One throw of a lever behind a band saw slackens its blade by turning a cam. The hub joins the lever's bar to the cam's shaft; 3,000 are needed a year. Distances run rearward from the face of the shaft's bearing.

- The shaft is 19.95 mm in diameter and ends at 48 mm. It has a 6 mm cross hole at 12 mm.
- The bar, 13.9 mm at its end, stands square to the shaft and parallel to the cross hole. It has a flat 6 mm from its axis, over the shaft's centre line.
- In its tight position the bar lies across a knob that reaches to 47.5 mm. Fingers need at least 10 mm between them.
- The hand may pull with 150 N, 257 mm from the shaft: 39 N m, either way through 180 degrees.
- The hub must not rub on the bearing's face.

The knob decides the length. With the bar's axis 68 mm behind the bearing, its front side is at 61 mm and clears the knob by 13.5 mm. The hub is therefore a long sleeve, 30 mm in diameter and 84.7 mm long, turned from S235. It starts 0.3 mm behind the bearing.

Its 20 mm bore is blind, 49.7 mm deep. The shaft fits in with 2 mm to spare, and the steel beyond stays solid where the bar crosses. The bar's socket is 14 mm wide and 25 mm deep, so it grips the bar on both sides of the axis. An M8 set screw square to it presses on the bar's flat.

A 6 mm pin through hub and shaft takes the torque. At 39 N m it pushes with 39 / 0.020 = 1,950 N on each 5 mm wall, or 1,950 / (6 x 5) = 65 MPa.

The model, in OpenSCAD:

```openscad
// Lever hub. Along y, with the bar on +x and its set screw on +z.
// The bearing's face is at y = 40, and the rear is toward -y.

$fn = 96;
eps = 0.01;

// Turns that point a tool's z the given way
DOWN = [180, 0, 0];
LEFT = [0, -90, 0];
RIGHT = [0, 90, 0];
REAR = [90, 0, 0];

CAM_BORE = 20;
CAM_SHAFT_Y0 = -8;
CAM_SPIGOT_Y = 40;
LEVER_L = 257;
LEVER_Y = -28;
HUB_Y0 = -45;
HUB_Y1 = CAM_SPIGOT_Y - 0.3;
HUB_PIN_Y = 28;
LEVER_HUB_D = 30;
LEVER_D = 14;
LEVER_ENDS = [-10, LEVER_L + 10];
HUB_SOCKET = HUB_Y1 - CAM_SHAFT_Y0 + 2;

module drill(d, depth, place, way) {
    translate(place) rotate(way)
        translate([0, 0, -eps]) cylinder(d = d, h = depth + eps);
}

// A hole that ends in the drill's point.
module blind(d, depth, place, way) {
    translate(place) rotate(way)
        rotate_extrude()
            polygon([[0, -eps], [d / 2, -eps], [d / 2, depth], [0, depth + d / 2 / tan(70)]]);
}

r = LEVER_HUB_D / 2;

difference() {
    rotate([-90, 0, 0])
        rotate_extrude()
            polygon([[0, HUB_Y0], [r - 2, HUB_Y0], [r, HUB_Y0 + 2], [r, HUB_Y1 - 0.5], [r - 0.5, HUB_Y1], [0, HUB_Y1]]);
    blind(CAM_BORE, HUB_SOCKET, [0, HUB_Y1, 0], REAR);
    drill(LEVER_D, r - LEVER_ENDS[0], [r, LEVER_Y, 0], LEFT);
    drill(8, r, [0, LEVER_Y, r], DOWN);
    drill(6, 2 * r + eps, [-r, HUB_PIN_Y, 0], RIGHT);
}
```
